Plastic pads keep a carriage from rattling sideways on its rails, but the welded frame and the rails vary in width. This part packs a pad out to the right distance. The pad is 83 × 36 mm and 3 mm thick. From its middle, two 10 mm studs pass through at 29.3 mm to each side, and on each a spacer with a 16 mm end face clamps the part against the frame.

Nominally there are 4.4 mm between frame and rail, of which 0.4 mm must stay as play; the gap may be 1 mm more or less. If the machine is laid on its side, one pad carries 550 N. The rail is 32 mm wide with 4 mm corners, so its flat bears on a strip 24 mm wide across the middle of the pad's length. Mud and rain get in. A machine takes four, so 800 a year.

4.4 mm less the 3 mm pad and 0.4 mm of play leaves 1 mm, so that is the nominal thickness. The fitter chooses from 0 to 2 mm to suit the frame at hand. Only the sheet changes between thicknesses; the cut outline stays the same.

I give it the pad's full outline, 83 × 36 mm with 4 mm corners, so that the pad is backed everywhere and cannot bow. The 550 N press on the rail's 24 mm flat over the pad's 36 mm, which is about 0.6 MPa and little for pad and shim. The holes are 10.5 mm: they pass the studs easily and still leave a ring under the 16 mm clamping face. Rust would swell a plain steel shim and use up the play, so it is laser cut from stainless 304 and needs no coating that would add thickness.

CAD program (FreeCAD, mm):

```python
"""Pad shim."""

import FreeCAD as App
import Part
from FreeCAD import Vector

RAIL = 32
PAD = (83, 36, 3)
SHIM_T = 1  # chosen from 0 to 2 to suit the width over the rails
FOLLOWER_D = 26
ECCENTRIC = 0.3  # each stud carries a roller this far off its axis: turning the studs opens the two rollers by up to 1.2 to suit the rail, while the studs stay in place
FOLLOWER_Y = (RAIL + FOLLOWER_D) / 2 + 0.03 + ECCENTRIC
FOLLOWER_HOLE = 10

shim = Part.makeBox(PAD[0], PAD[1], SHIM_T, Vector(-PAD[0] / 2, -PAD[1] / 2, 0))
corners = [e for e in shim.Edges if e.BoundBox.ZLength > SHIM_T / 2]
shim = shim.makeFillet(4, corners)
for x in (-FOLLOWER_Y, FOLLOWER_Y):
    shim = shim.cut(Part.makeCylinder(FOLLOWER_HOLE / 2 + 0.25, SHIM_T + 2, Vector(x, 0, -1)))

result = shim
Part.show(result)
```
